- It is the outer wall of the gas duct round a furnace's hot zone, and carries that zone, about 330 kg by estimate, on two runners beneath.
- Datum: its front end, welded to a flat ring of outer radius 543 mm. At the rear, a mouthpiece of radius 540 fits inside and ends at 1253.
- Parts fixed to the cold chamber pass through without touching:
  - six tubes of 35 mm, at 97° (from the right, over the top), 115 to 875 from the datum, pitch 152;
  - four probes of 8 mm at 45°, at 191, 495, 647 and 799;
  - nine vertical posts of 25 mm below, at 191, 495 and 799, on the centreline and 210 to each side.
- At full heat it grows 1.5%, backward from the datum, and its axis rises 8.4 mm.
- Separate covers close the openings.
- The hot zone must come out through the front.
- 12 a year.

What stands in the cold chamber keeps still while this wall grows past it, so all 19 openings are slots. Each is lengthened toward the front by its own share of the 1.5%: 2 mm at the first tube, 14 mm at the last.

Their widths follow the sideways movement. The tubes need 8.4 × sin 7° = 1 mm and get 2 a side. The probes need 8.4 × cos 45° = 5.9 and get 7. The outer posts need 210 × 0.015 = 3.2 and get 4. Wider slots would only leak more gas.

The drum is 304 sheet, 3 mm thick, rolled to an outer radius of 543 and seam welded. The rings at both ends keep it round. Each further millimetre would add about 34 kg to a hot zone that has to be pulled out.

Tube and probe slots are laser-cut in the flat. The post slots are milled after rolling, because the outer posts meet the wall 23° off square. The length of 1249 mm leaves 4 mm of the mouthpiece showing for its weld.

The part in FreeCAD (millimetres):

```python
"""Outer drum. Its axis is y, which runs backward, and z is up; the brief's datum, the front end, lies at y = 33."""

import math
import FreeCAD as App
import Part
from FreeCAD import Vector

BORE_R = 610
RING_Y = 30
DRUM_T = 3
OUTER_R = 543
DRUM_Y = RING_Y + DRUM_T
PLATE_T = 4
MOUTH_Y = (1200, 1245, 1272, 1286)
BAND_Y0 = 148
BAND_PITCH = 152
BAND_Y = [BAND_Y0 + BAND_PITCH * k for k in range(6)]
GAP_Y = [y + BAND_PITCH / 2 for y in BAND_Y[:-1]]
ZONE_Y = GAP_Y[::2]
POWER_ANGLE = 97
PROBE_ANGLE = 45
PROBE_Y = (*ZONE_Y, GAP_Y[3])
HEARTH_X = 210
GROWTH = 0.015
POWER_HOLE, PROBE_HOLE, POST_HOLE = 39, 22, 33  # widths of the slots in which the walls grow past what stands in the cold chamber


def ring(inner, outer, start, end):
    base, axis = Vector(0, start, 0), Vector(0, 1, 0)
    return Part.makeCylinder(outer, end - start, base, axis).cut(
        Part.makeCylinder(inner, end - start, base, axis))


def radial(angle, r):
    """A place on the chamber whose z points outward; angles run from +x over the top."""
    turn = App.Rotation(Vector(0, 1, 0), 90 - angle)
    return App.Placement(turn.multVec(Vector(0, 0, r)), turn)


POSTS = [(x, y) for x in (0, -HEARTH_X, HEARTH_X) for y in ZONE_Y]


def growing(ys):
    """From and to along the axis: so much of a wall moves past what stands in the cold chamber."""
    return [(y - math.ceil(GROWTH * (y - RING_Y)), y) for y in ys]


def passages():
    """Width, angle and spans of the slots for power tubes and thermocouples."""
    return [(POWER_HOLE, POWER_ANGLE, growing(BAND_Y)), (PROBE_HOLE, PROBE_ANGLE, growing(PROBE_Y))]


def post_passes():
    return [(x, *growing([y])) for x, y in POSTS]


def axial_slot(wide, span, x=0):
    r = wide / 2
    first, last = span
    a, b = Vector(x + r, first, 0), Vector(x + r, last, 0)
    c, d = Vector(x - r, last, 0), Vector(x - r, first, 0)
    return Part.Face(Part.Wire([
        Part.LineSegment(a, b).toShape(),
        Part.Arc(b, Vector(x, last + r, 0), c).toShape(),
        Part.LineSegment(c, d).toShape(),
        Part.Arc(d, Vector(x, first - r, 0), a).toShape(),
    ]))


OUTER_DRUM_Y = (DRUM_Y, MOUTH_Y[-1] - PLATE_T)


def wall_slots(r, openings, posts):
    slots = []
    for wide, angle, spans in openings:
        place = radial(angle, r - 15).toMatrix()
        for span in spans:
            slots.append(axial_slot(wide, span).extrude(Vector(0, 0, 30)).transformed(place))
    for x, span in posts:
        slots.append(axial_slot(POST_HOLE, span, x).extrude(Vector(0, 0, -BORE_R)))
    return slots


drum = ring(OUTER_R - DRUM_T, OUTER_R, *OUTER_DRUM_Y)
for slot in wall_slots(OUTER_R, passages(), post_passes()):
    drum = drum.cut(slot)

result = drum
Part.show(result)
```
